This rail closes the back of a competition robot's welded aluminium base and carries the trailer hitch. We need one.

Measure from the rail's middle, x across the robot. Four 25.4 mm square rails butt against its front face at the same height, centred at x = ±337 and ±464. Three 25.4 mm square posts stand on its top at x = 0 and ±337, their centre lines 4 mm ahead of the rail's.

Behind it, at mid-height, M6 bolts run fore and aft: the hitch's at x = ±45, and those of two bumper boards at ±302.2 and ±430.2.

The trailer knocks the hitch with 800 N fore and aft. Count the inner rails, at ±337, as the supports. The robot may be 965 mm wide. It is used indoors.

The load sets the wall. Each hitch bolt passes on 400 N at 292 mm from its support, so the rail bends by 117 N m. In 25.4 mm square tube with a 3.2 mm wall, less the bolt holes, that gives 80 MPa. A 1.5 mm wall would see 136 MPa, and 6061 keeps only about 110 MPa beside a weld. So I choose 6061-T6 with the 3.2 mm wall.

The same outside size as the other rails gives flush faces for the welds and for the boards behind. The rail is 953.4 mm long, so it ends flush with the outer rails' outer faces and stays inside the width limit.

It is sawn square and drilled with six 6.6 mm holes straight through both walls, before welding. Paint follows once the whole base is welded.

CAD program (build123d, mm):

```python
"""Rear rail. z runs along it from its middle, and is the brief's x; here x runs rearward and y up."""

import math
from build123d import *

SIDES = (-1, 1)
LOW = (Align.CENTER, Align.CENTER, Align.MIN)
CUT = Mode.SUBTRACT
TUBE = 25.4
WALL = 1.5
HALF = TUBE / 2
M6_HOLE = 6.6
SLEEVE_HOLE = 10.3
OUTER_X = 464
BASE_SIDE = OUTER_X + HALF
REAR_RAIL_WALL = 3.2  # takes the trailer's knocks
STUB_LENGTH = 203
STUB_BOLTS = (-73, 55)
STUB_X = BASE_SIDE - STUB_LENGTH / 2
HITCH_BOLTS = (-45, 45)


def polar(r, angle):
    return Vector(r * math.cos(math.radians(angle)), r * math.sin(math.radians(angle)))


def cross_hole(d, z, r0, r1, angle=0):
    """A hole square to z, from r0 to r1 off the axis."""
    with Locations(Plane(polar(r0, angle) + (0, 0, z), z_dir=polar(1, angle))):
        Cylinder(d / 2, r1 - r0, align=LOW, mode=CUT)


def cross_slot(width, z, travel, x):
    """A slot along z in the tube's wall that begins at x."""
    with BuildSketch(Plane((x, 0, z), x_dir=(0, 0, 1), z_dir=(1, 0, 0))) as slot:
        SlotCenterToCenter(travel, width)
    extrude(slot.sketch, amount=WALL, mode=CUT)


def holes(d, stations):
    return [(d, z) for z in stations]


start = -BASE_SIDE
end = BASE_SIDE
through = holes(M6_HOLE, [s * (STUB_X + v) for s in SIDES for v in STUB_BOLTS] + [*HITCH_BOLTS])
near = ()
beside = ()
bolted = ()
across = ()
slots = ()
side = TUBE
wall = REAR_RAIL_WALL

with BuildPart() as tube:
    with BuildSketch(Plane.XY.offset(start)):
        Rectangle(side, side)
        Rectangle(side - 2 * wall, side - 2 * wall, mode=CUT)
    extrude(amount=end - start)
    for d, z in (*through, *bolted):
        cross_hole(d, z, -side, side)
    for d, z in (*near, *[(SLEEVE_HOLE, z) for _, z in bolted]):
        cross_hole(d, z, 0, side)
    for d, z in beside:
        cross_hole(d, z, 0, side, 90)
    for d, z in across:
        cross_hole(d, z, -side, side, 90)
    for near_width, far_width, z, travel in slots:
        cross_slot(near_width, z, travel, side / 2 - wall)
        cross_slot(far_width, z, travel, -side / 2)

result = tube.part
```
